Four posts hold a drone's top plate above its middle plate. The electronics sit between them.

- Gap between the two plates: 26 mm, set by the post.
- From above, an M3 screw reaches 6 mm into the post. From below, another reaches 5 mm in. Either may be undone for repairs.
- A circuit board on soft grommets surrounds the post. Its edge is 4 mm from the post's axis, and it needs at least 1 mm of free movement.
- The battery on the top plate presses with up to 55 N in a hard climb.
- Quantity: 80,000 a year, for outdoor use.

Two screws on one axis and a fixed length suggest a plain post, turned from bar and tapped at both ends. In 6061-T6 it is light and cuts quickly.

The bar is hexagonal, so that a spanner can hold the post while one screw is undone for a repair. A round post could turn with that screw and loosen the other one instead.

The bar is 5 mm across flats. Its corners stand 2.9 mm from the axis, which leaves 1.1 mm to the board's edge, and the wall outside the M3 thread is at least 1 mm. Even if one post took the whole 55 N, its 14.6 mm² beside the thread would carry only 3.8 MPa.

Each end is threaded 8.5 mm deep, more than the 6 mm the longer screw needs, and drilled 11.5 mm deep to give the tap room. The two drill points leave 1.5 mm of solid metal between them, so the screws never meet. A 0.3 mm chamfer at each end keeps burrs off the plates, and the 26 mm between the faces sets the gap.

CAD program (CadQuery, mm):

```python
"""Short standoff."""

import math
import cadquery as cq

ARM_T, PLATE_T = 7, 2  # sheet thicknesses
LONG_POST, POST_AF = 35, 5  # the post's hexagonal bar is measured across its flats
SHORT_POST = LONG_POST - PLATE_T - ARM_T
M3_CORE, DRILL_POINT = 2.5, 118
POST_THREAD, POST_DRILL, POST_CHAMFER = 8.5, 11.5, 0.3


def point_length(d):
    return d / 2 / math.tan(math.radians(DRILL_POINT / 2))


def tapped_end(z, way, thread, drilled):
    """The inner line of an M3 hole from the face at z, to its drill's point."""
    return [(1.5 + 0.2, z), (1.5, z + way * 0.2), (1.5, z + way * thread), (M3_CORE / 2, z + way * thread),
            (M3_CORE / 2, z + way * drilled), (0, z + way * (drilled + point_length(M3_CORE)))]


length = SHORT_POST

r, c = POST_AF / 2, POST_CHAMFER
bar = cq.Workplane("XY").polygon(6, POST_AF, circumscribed=True).extrude(length)

# the chamfers run on past the corners, and the hexagon trims them
post = (
    cq.Workplane("XZ")
    .polyline([(r - c, 0), (2 * r, r + c), (2 * r, length - r - c), (r - c, length),
               *tapped_end(length, -1, POST_THREAD, POST_DRILL),
               *tapped_end(0, 1, POST_THREAD, POST_DRILL)[::-1]])
    .close()
    .revolve(360, (0, 0), (0, 1))
    .intersect(bar)
)

result = post
```
